Each corner of a heavy robot's base stands on a plate that stays anchored to the concrete when the robot is taken away. All four corners use the same plate, 2,000 a year.

Datum: the axis of the locating hole; X and Y point outward, away from the robot's centre.
- Locating pin: 20 mm shank, pressed in at (0, 0). Two of the four plates carry one.
- Base: two M24 bolts from above, at (−37, 53) and (53, −37). Its foot reaches out to 90 in X and Y.
- Floor: three M20 resin anchors at (−23, 150), (150, 150) and (150, −23), with nuts that must stay within reach beside the foot.
- Load: up to 30 kN upward, shared by the two bolts.
- Indoors, with coolant spray.

The plate has to pass 30 kN from two bolts to anchors that lie further out, and keep a pin's position for years. S235 plate is enough, laser-cut to 272 × 272 mm. The holes are then drilled, reamed and tapped in a jig, because their positions matter more than the edge.

The thickness is 25 mm. It gives the M24 threads a length of about one diameter, so no nuts are needed under the plate. It also carries the bending: the bolts pull 78 mm inside the line through the two nearer anchors. Across the 300 mm of metal left on that line, 30 kN × 78 mm gives 75 MPa, a third of the yield stress.

The anchor holes are 22 mm, for some play round the M20 rods. The outermost corner is cut off by 20 mm. Black paint protects the plate.

CAD program (build123d, mm):

```python
"""Floor plate.

The origin is the middle of the underside, Z up; the locating hole, the brief's datum, is at (-49, -49).
The sizes PLATE_IN to LOCATOR, save PLATE_CORNER, are measured from the robot's centre.
"""

import math
from collections import namedtuple
from build123d import *

PLATE_T, PLATE_IN, PLATE_OUT, PLATE_CORNER = 25, 238, 510, 20
ANCHOR_NEAR, ANCHOR_FAR = 302, 475
BOLT_NEAR, BOLT_FAR, LOCATOR = 288, 378, 325
FOOT_T = 32
PITCH = {3: 0.5, 4: 0.7, 5: 0.8, 6: 1, 8: 1.25, 10: 1.5, 12: 1.75, 16: 2, 20: 2.5, 24: 3}
CLEARANCE = {3: 3.4, 4: 4.5, 5: 5.5, 6: 6.6, 8: 9, 10: 11, 12: 13.5, 16: 17.5, 20: 22, 24: 26}
FORWARD = (1, 0, 0)
UP = (0, 0, 1)
CUT = Mode.SUBTRACT
Hole = namedtuple("Hole", "place d depth thread pitch kind", defaults=(0, 0, "drill"))  # goes down the place's Z; thread: its depth
Screws = namedtuple("Screws", "size length grip places")  # places: under the heads


def facing(at, way, x=None):
    """A place whose Z points that way."""
    return Location(Plane(at, x_dir=x or (UP if abs(way[0]) > 0.99 else Vector(FORWARD) - Vector(way).normalized() * Vector(way).normalized().X), z_dir=way))


def point(place, *xyz):
    return tuple(round(v, 6) + 0.0 for v in (place * Pos(*xyz)).position)


def heading(place, way=UP):
    return tuple(round(v, 9) + 0.0 for v in ((place * Pos(*way)).position - place.position).normalized())


def outline(corners, inset=0):
    """A face through corners (u, v) or (u, v, radius), its edges moved in by inset."""
    spots = [Vector(c[0], c[1]) for c in corners]
    hand = math.copysign(1, sum(a.cross(b).Z for a, b in zip(spots, spots[1:] + spots[:1])))
    turns = []
    for k, corner in enumerate(corners):
        come, go = (spots[k] - spots[k - 1]).normalized(), (spots[(k + 1) % len(spots)] - spots[k]).normalized()
        bend = math.atan2(come.cross(go).Z, come.dot(go))
        tip = spots[k] + Vector(UP).cross(come + go).normalized() * (hand * inset / math.cos(bend / 2))
        radius = max(corner[2] - math.copysign(1, bend * hand) * inset, 3) if len(corner) > 2 else 0
        run = radius * abs(math.tan(bend / 2))
        turns.append([tip - come * run, tip + (go - come).normalized() * (radius / math.cos(bend / 2) - radius), tip + go * run] if radius else [tip])
    edges = []
    for before, turn in zip(turns[-1:] + turns, turns):
        edges += [Edge.make_line(before[-1], turn[0])] + ([Edge.make_three_point_arc(*turn)] if len(turn) > 1 else [])
    face = Face(Wire(edges))
    return face if face.normal_at().Z > 0 else -face


def spun(corners):
    """A section of corners (radius, z) revolved about Z."""
    return Solid.revolve(Plane.XZ * outline(corners), 360, Axis.Z)


def threaded(place, size, depth, pitch=None):
    pitch = pitch or PITCH[size]
    return Hole(place, size, depth + math.ceil(2.5 * pitch), depth, pitch)


def seen_from(place, features):
    """Holes or seats of a link, in the coordinates of a piece at that place on it."""
    return [f._replace(place=place.inverse() * f.place) for f in features]


def drilled(holes):
    """What the drills and taps take away."""
    cuts = []
    for hole in holes:
        core = round(hole.d - hole.pitch + 0.001, 1) if hole.thread else hole.d
        section = [(0, 0), (hole.d / 2, 0)] + ([(hole.d / 2, -hole.thread), (core / 2, -hole.thread)] if hole.thread else [])
        section += [(core / 2, -hole.depth), (0, -hole.depth - (0 if hole.kind == "flat" else 0.3 * core))]
        cuts.append(facing(point(hole.place), heading(hole.place)) * spun(section))
    return cuts


CORNERS = [Rot(0, 0, 90 * k) for k in range(4)]
HOLD_DOWN = Screws(24, 60, FOOT_T + 4, [c * Pos(x, y, FOOT_T + 4) for c in CORNERS for x, y in ((BOLT_NEAR, BOLT_FAR), (BOLT_FAR, BOLT_NEAR))])
ANCHORS = [(ANCHOR_NEAR, ANCHOR_FAR), (ANCHOR_FAR, ANCHOR_FAR), (ANCHOR_FAR, ANCHOR_NEAR)]
PLATE_MID = (PLATE_IN + PLATE_OUT) / 2
PLATE_AT = Pos(PLATE_MID, PLATE_MID, -PLATE_T)
PLATE_HOLES = seen_from(PLATE_AT, [*(threaded(p * Pos(0, 0, -HOLD_DOWN.grip), 24, PLATE_T + 6) for p in HOLD_DOWN.places[:2]), Hole(Pos(LOCATOR, LOCATOR), 20, PLATE_T + 4, kind="ream"),
                                   *(Hole(Pos(x, y), CLEARANCE[20], PLATE_T + 1) for x, y in ANCHORS)])


def cut_blank(corners, holes=(), windows=()):
    """What the laser cuts: an outline with round holes and windows."""
    with BuildSketch() as blank:
        add(outline(corners))
        for hole in holes:
            with Locations(point(hole.place)[:2]):
                Circle(hole.d / 2, mode=CUT)
        for window in windows:
            add(outline(window), mode=CUT)
    return blank.sketch.face()


def floor_plate_blank():
    half = (PLATE_OUT - PLATE_IN) / 2
    return cut_blank([(-half, -half, 2), (half, -half, 2), (half, half - PLATE_CORNER, 2), (half - PLATE_CORNER, half, 2), (-half, half, 2)])


blank = floor_plate_blank()
thickness = PLATE_T
holes = PLATE_HOLES

with BuildPart() as piece:
    extrude(blank, amount=thickness, dir=UP)
    if holes:
        add(drilled(holes), mode=CUT)

result = piece.part
```
